An autonomous floor scrubber watches for stairs with a small time-of-flight sensor on each side of its front, and this bracket holds one of them. It mounts on the front face of an upright steel wall, at two M4 nuts 14 mm apart, one above the other; the lower nut is the datum. The sensor has a 40 × 16 mm flange with two 3.4 mm holes, 32 mm apart and level across the machine. The middle of its seat must lie 21 mm ahead of the wall and 21 mm below the datum, facing ahead and down at 45°. The sensor weighs 9 g, so the bracket sees only vibration and damp air. The wall's screws are driven from the front with the sensor already fitted. We need 3,000 a year.

With 9 g to carry, what counts is the 45° angle and access to the screws. One strip of 2 mm mild steel, laser cut, bent twice and powder coated, gives both without a special tool.

The foot is 20 mm wide and stands flat on the wall, with two 4.5 mm holes. Below them the strip turns forward, and 12 mm from the wall it turns up at 45°. The sensor sits on the underside of this tab and so looks ahead and down.

The tab widens to 42 mm to back the whole 40 mm flange. Its two M3 threads are cut straight into the sheet: four turns at 0.5 mm pitch are enough for so light a sensor, and no loose nuts are needed behind it.

The tab's upper end stays 13 mm below the lower screw's axis. The screw's head has a radius of 3.8 mm, so a key reaches it straight over the tab.

The model, in build123d:

```python
"""Drop bracket. Its tab tilts a drop sensor ahead.

x runs ahead from the wall's front face, z up; the origin lies 30 mm below the datum, the lower nut.
"""

import math
from build123d import *

THIN, SHEET, THICK = 2, 3, 5  # steel sheet
BEND_R = {THIN: 2, SHEET: 4, THICK: 5}
CLEAR = {3: 3.4, 4: 4.5, 5: 5.5, 6: 6.6}
DROP_TILT = 45
DROP_TAB = (42, 22)
AHEAD = (1, 0, 0)


def facing(point, way):
    """A place whose z axis points the given way; its x axis is level, and forward if that way is vertical or straight to a side."""
    way = Vector(way).normalized()
    across = Vector(1, 0, 0) if abs(way.Z) > 0.999 or abs(way.Y) > 0.9999 else Vector(0, 0, 1).cross(way)
    return Plane(point, across, way).location


def drill(places, d, depth, back=0):
    """Holes that go from each place against its z axis."""
    add([Solid.make_cylinder(d / 2, depth + back, Plane(at).offset(-depth)) for at in places], mode=Mode.SUBTRACT)


def about(middle, size):
    return middle - size / 2, middle + size / 2


def laid(axis, u, v, w):
    """The point (u, v) of a drawing seen along an axis, at w on that axis."""
    return Vector({"x": (w, u, v), "y": (u, w, v), "z": (u, v, w)}[axis])


def prism(axis, corners, span, r=0):
    """A polygon drawn out along an axis; a corner is (u, v) or (u, v, radius)."""
    points, runs = [laid(axis, *corner[:2], min(span)) for corner in corners], []
    for k, (corner, here) in enumerate(zip(corners, points)):
        a, b, radius = (points[k - 1] - here).normalized(), (points[(k + 1) % len(points)] - here).normalized(), (*corner, r)[2]
        half = math.radians(a.get_angle(b)) / 2
        cut = radius / math.tan(half)
        runs.append([here + a * cut, here + (a + b).normalized() * (radius / math.sin(half) - radius), here + b * cut] if cut > 1e-3 else [here])
    edges = []
    for run, after in zip(runs, runs[1:] + runs[:1]):
        edges += [Edge.make_three_point_arc(*run)] if len(run) > 1 else []
        edges += [Edge.make_line(run[-1], after[0])] if (run[-1] - after[0]).length > 1e-4 else []
    return Solid.extrude(Face(Wire(edges)), laid(axis, 0, 0, max(span) - min(span)))


def window(axis, u, v, span, r):
    return prism(axis, [(u[0], v[0]), (u[1], v[0]), (u[1], v[1]), (u[0], v[1])], span, r)


def strip(axis, path, t, span):
    """Bent sheet: one face follows the path, the metal lies to its left, all bends have the shop's radius for t."""
    points = [complex(*p) for p in path]
    ways = [(b - a) / abs(b - a) for a, b in zip(points, points[1:])]
    near, far = [], []
    for p, before, after in zip(points, ways[:1] + ways, ways + ways[-1:]):
        turn, q = (after / before).imag, p + 1j * t * (before + after) / (1 + (after / before).real)
        bent = abs(turn) > 1e-6
        near.append((p.real, p.imag, bent * (BEND_R[t] + t * (turn > 0))))
        far.append((q.real, q.imag, bent * (BEND_R[t] + t * (turn < 0))))
    return prism(axis, near + far[::-1], span)


def grid(at, across, up=0):
    return [at * Pos(u, v, 0) for u in {-across / 2: 0, across / 2: 0} for v in {-up / 2: 0, up / 2: 0}]


def each(places, offsets):
    return [at * offset for at in places for offset in offsets]


DROP_BRACKET_HOLES = [facing((THIN, 0, z), AHEAD) for z in (30, 44)]
DROP_KNEE = Pos(12, 0, 0) * Rot(0, -DROP_TILT, 0)
DROP_SEAT = DROP_KNEE * Pos(DROP_TAB[1] - 9, 0, 0) * Rot(180, 0, 90)
DROP_HOLES = grid(Pos(0, 0, 3), 32)

(wide, long), knee, tip = DROP_TAB, DROP_KNEE.position, (DROP_KNEE * Pos(DROP_TAB[1], 0, 0)).position
with BuildPart() as bracket:
    add(strip("y", [(0, 52), (0, 0), (knee.X, 0), (tip.X, tip.Z)], THIN, about(0, 20)))
    add(window("z", (long - 17, long), about(0, wide), (0, THIN), 2).moved(DROP_KNEE))
    drill(DROP_BRACKET_HOLES, CLEAR[4], THIN)
    drill(each([DROP_SEAT], DROP_HOLES), 3, 3 + THIN)

result = bracket.part
```
